- Passes a servo motor's torque to the first gear of a robot's waist drive.
- Mating gear: 98 teeth, module 2.5, 20° pressure angle, 20 mm wide, centre distance 160 mm.
- Datum: the shoulder on the motor's shaft, which points down. The gear's teeth lie 20 to 40 mm below it.
- Shaft: 34 mm above the shoulder; below it 28 mm, for 31 mm, with an 8 mm key and an M10 thread in its end.
- The motor goes in from above with the pinion on, through an 88 mm opening. The floor is 44 mm below the shoulder.
- 13 N m continuous, 40 N m peak, both directions, up to 4,000 rpm, in oil.
- The pinion must come off for service. 200 a year.

Centre distance and module leave 2 × 160 / 2.5 - 98 = 30 teeth. The tip circle is 80 mm, so the pinion passes the 88 mm opening with the motor.

Peak torque puts 40 / 0.0375 = 1,070 N on the teeth, about 60 MPa at the root. Wear at 4,000 rpm matters more, so I choose 16MnCr5, hobbed, case-hardened and ground. Each tooth is 0.06 mm thin for backlash.

The teeth are 22 mm wide, with the extra 2 mm on the motor's side, so the gear stays covered if the pinion sits slightly low.

A 48 mm hub runs up to the shaft's shoulder and leaves 6.5 mm of wall over the broached keyway. From below, a 38 mm recess, 8 mm deep, takes a washer and most of a low screw head. The bore is 32 mm long, 1 mm more than the shaft's end, so the screw clamps the pinion against the shoulder.

The part in CadQuery (millimetres):

```python
"""Waist pinion. The shoulder on the motor's shaft lies at z = 235, and the shaft points toward -z."""

import math
import cadquery as cq

LEAD = 0.5  # lead-in chamfer
BACKLASH = 0.06
PRESSURE_ANGLE = math.radians(20)

# Teeth
module, count = 2.5, 30
start, end = 195, 217
tip = module * (count + 2) / 2

# Hub and bore
top = 235
hub = 48 / 2
recess, recess_end = 38 / 2, 203
shaft = 28 / 2

# A parallel key to DIN 6885 on the +x side of the shaft
key_width = 8
key_floor = shaft - 0.6 * key_width
key_roof = key_floor + key_width + 0.3


def polar(radius, angle):
    return radius * math.cos(math.radians(angle)), radius * math.sin(math.radians(angle))


def involute(a):
    return math.tan(a) - a


def tooth_gaps():
    """The space around an involute spur gear, with a tooth on +x."""
    pitch = module * count / 2
    base = pitch * math.cos(PRESSURE_ANGLE)
    root = tip - 2.25 * module
    thick = module * math.pi / 2 - BACKLASH

    def half(r):
        return math.degrees(thick / 2 / pitch + involute(PRESSURE_ANGLE) - involute(math.acos(min(base / r, 1))))

    radii = [root + (tip - root) * k / 6 for k in range(7)]
    gaps = cq.Workplane("XY", origin=(0, 0, start)).circle(tip + 1).moveTo(*polar(root, -half(root)))
    for k in range(count):
        at, then = 360 * k / count, 360 * (k + 1) / count
        up, down = ([polar(r, at + side * half(r)) for r in radii] for side in (-1, 1))
        gaps = (
            gaps.spline(up[1:], includeCurrent=True)
            .lineTo(*down[-1])
            .spline(down[-2::-1], includeCurrent=True)
        )
        if k < count - 1:
            gaps = gaps.lineTo(*polar(root, then - half(root)))
    return gaps.close().extrude(end - start)


# The turned shape: (radius, z), up the outside and down the bore
profile = [
    (tip - LEAD, start),
    (tip, start + LEAD),
    (tip, end - LEAD),
    (tip - LEAD, end),
    (hub, end),
    (hub, top - LEAD),
    (hub - LEAD, top),
    (shaft + LEAD, top),
    (shaft, top - LEAD),
    (shaft, recess_end + LEAD),
    (shaft + LEAD, recess_end),
    (recess, recess_end),
    (recess, start + LEAD),
    (recess + LEAD, start),
]

keyway = cq.Workplane("XY", origin=(0, 0, start)).box(
    key_roof, key_width, top - start, centered=(False, True, False)
)

result = (
    cq.Workplane("XZ")
    .polyline(profile)
    .close()
    .revolve(360, (0, 0, 0), (0, 1, 0))
    .cut(tooth_gaps())
    .cut(keyway)
)
```
